Staff connect a drone's battery by hand through a belly hatch, and the panel socket for its plug needs a mount. It hangs from a 1.5 mm plywood tray that may be drilled. The socket's flange, 34 x 16 x 2, must seat 31 below the tray's underside, facing down; its body, 16 x 8.5 and 10 deep, points up, and its two screw holes are 25 apart.

Measured from the socket's centre, a side wall is 22.5 away on one side and the battery 28.5 on the other; bulkheads are 28.5 ahead and 50 behind. Fingers need 18 round the 16 x 8.5 plug. Allow for 50 N when it is pushed in or pulled out. Wires leave upward. We build 100 aircraft a year.

Fingers come from below, so nothing may stand beside the plug. A narrow bridge does this: a plate 14 wide carries the socket, and two legs rise from its ends to the tray, all above the flange. The nearest wall then stays 18.2 from the plug.

Plate, legs and feet are 1.6 thick. Pushing the plug in presses the feet against the tray. Pulling loads the glue: two feet of 6 x 14 mm share 50 N, 0.3 MPa on average. Each leg pulls 2.2 inside the middle of its foot, which adds 25 x 2.2 / (14 x 6² / 6) = 0.65 MPa, so the inner edge sees about 1 MPa. Epoxy on sanded nylon and birch bears several times that. A 3 mm peg on each foot, 36.8 apart, locates the bracket in the tray.

The socket's body passes through a 16.6 x 9.1 opening. Beside it the plate is thickened to 5.5, so that tapping screws have depth in their 1.7 holes. The open sides leave the wires free.

I have it printed from nylon powder, since a bent metal strip would lack the screw depth and put bare metal beside battery terminals.

CAD program (CadQuery, mm):

```python
"""Battery bracket. Pegged under the tray, it holds the battery's socket toward the hatch, with 18 or more of room for the fingers on all four sides of the plug."""

import cadquery as cq

PLATE = 1.5
TRAY_Z = 27
ARMING, ARMING_FLANGE, ARMING_PITCH = (8.5, 16, 10), (16, 34, 2), 25  # an XT60E panel socket
INLET_AT = (-78.5, 110, -4)
BRACKET_W, BRACKET_T, BRACKET_FOOT, BRACKET_PEG = 14, 1.6, 6, 3
BRACKET_PEGS = ARMING_FLANGE[1] + BRACKET_FOOT - 2 * BRACKET_T  # between their centres

half, high = ARMING_FLANGE[1] / 2, TRAY_Z - INLET_AT[2] - 0.1
bracket = (
    cq.Workplane("YZ")
    .polyline([(0, 0), (half, 0), (half, high - BRACKET_T), (half + BRACKET_FOOT - BRACKET_T, high - BRACKET_T), (half + BRACKET_FOOT - BRACKET_T, high),
               (half - BRACKET_T, high), (half - BRACKET_T, BRACKET_T), (0, BRACKET_T)])
    .close()
    .extrude(BRACKET_W / 2, both=True)
    .mirror("XZ", union=True)
)

# the screws' bosses
bracket = bracket.union(cq.Workplane("XY").slot2D(ARMING_PITCH + 6.4, 6.4, 90).extrude(5.5))

opening = cq.Sketch().rect(ARMING[0] + 0.6, ARMING[1] + 0.6).vertices().fillet(2)
screws = [(0, -ARMING_PITCH / 2), (0, ARMING_PITCH / 2)]
bracket = (
    bracket
    .cut(cq.Workplane("XY").placeSketch(opening).extrude(8))
    .cut(cq.Workplane("XY").pushPoints(screws).circle(0.85).extrude(8))
)

pegs = [(0, -BRACKET_PEGS / 2), (0, BRACKET_PEGS / 2)]
bracket = bracket.union(
    cq.Workplane("XY").workplane(offset=high).pushPoints(pegs).circle(BRACKET_PEG / 2).extrude(PLATE)
)

result = bracket
```
